In a toy robot's leg, a boot hinges on a thigh at the knee, and a link 10 mm ahead of the knee keeps the boot level. The two legs are tied so that they swing oppositely. A spring in each, between boot and thigh, is to centre the pair and take up the play of the pivots.

Needed:
- about 5 N in the link with the leg centred, and never under 2 N as the knee swings ±12°;
- to fit round a boss of up to Ø7.3 on the knee axis, in 4.8 mm of length;
- to push on a Ø2.45 post in the thigh, 6.2 ahead of the axis and 9.5 above it;
- to push on a Ø3 peg in the boot, 10 ahead and level with the axis, from below;
- to work without grease or rust in a child's room.

Two go into each robot, 200,000 a year.

Five newtons at 10 mm is 50 N mm, which a small torsion spring gives in the room there is. I coil it from 1 mm stainless 301 wire, which needs no plating.

In the centred leg the mean diameter is 8.9, so 7.9 is left inside. Wound on to the end of the stride it shrinks to about 7.8 and still clears the boss. It is coiled with 2.79 turns at a pitch of 1.1, left-handed, which take 4.1 of the 4.8 mm.

With its two 13.5 mm legs the spring gives about 1.8 N mm per degree. It is fitted 25° wound: 46 N mm, or 4.6 N in the link. The swing takes that down to 13°, still 2.4 N, and up to 37°. There the wire sees 32 × 68 / π = 690 MPa, well within hard spring wire.

One leg stands upright against the thigh's post. The other slants down and forward by 40°, so that it passes just under the boot's peg. Both reach past their contacts and cannot slip off.

The model shows the spring as coiled, with its legs 105° apart and a mean diameter of 9.1. In the centred leg they stand 130° apart, which winds it by the 25° and makes 2.86 turns of the same wire. Coiled to that fitted shape it would put no force in the link there, where about 5 N is needed.

The model, in FreeCAD:

```python
"""Knee spring. Wound between boot and thigh, it centres the legs and keeps 5 N in the link, which takes up the play of all four pivots.

Drawn as coiled, not as fitted: in the centred leg it is wound by 25 degrees, which brings its upper leg upright. Z is the knee's axis, X points to the heel and Y up.
"""

import math
import FreeCAD as App
import Part
from FreeCAD import Vector

LINK_AHEAD = 10
SPRING_WIRE = 1
SPRING_R = 4.45  # in the centred leg
SPRING_TURNS = 2
SPRING_PITCH = 1.1
SPRING_LEG = 13.5
SPRING_PRELOAD = 25  # degrees by which the centred leg winds it
SPRING_PEG_D = 3
SPRING_SLANT = math.degrees(math.asin((SPRING_R + SPRING_WIRE / 2 + SPRING_PEG_D / 2) / LINK_AHEAD))  # the front leg passes under the boot's peg
SPRING_ANGLE = 360 * SPRING_TURNS + 270 + SPRING_SLANT  # in the centred leg
COILED_ANGLE = SPRING_ANGLE - SPRING_PRELOAD
COILED_R = SPRING_R * SPRING_ANGLE / COILED_ANGLE  # the same wire in fewer turns


def spring_path():
    """Front leg, coils and upper leg of the knee spring's wire."""
    high = SPRING_PITCH * COILED_ANGLE / 360
    helix = Part.makeHelix(SPRING_PITCH, high, COILED_R, 0, True)
    helix.Placement = App.Placement(Vector(0, 0, -high / 2), App.Rotation(Vector(0, 0, 1), 90 + SPRING_SLANT))
    coils = helix.Edges[0]
    ends = (coils.FirstParameter, coils.LastParameter)
    start, end = (coils.valueAt(t) for t in ends)
    first, last = (Vector(coils.tangentAt(t).x, coils.tangentAt(t).y, 0).normalize() * SPRING_LEG for t in ends)
    return [Part.makeLine(start - first, start), coils, Part.makeLine(end, end + last)]


edges = spring_path()
path = Part.Wire(edges)
front = edges[0]
profile = Part.Wire([Part.Circle(front.valueAt(front.FirstParameter), front.tangentAt(front.FirstParameter), SPRING_WIRE / 2).toShape()])
spring = path.makePipeShell([profile], True, False)

result = spring
Part.show(result)
```
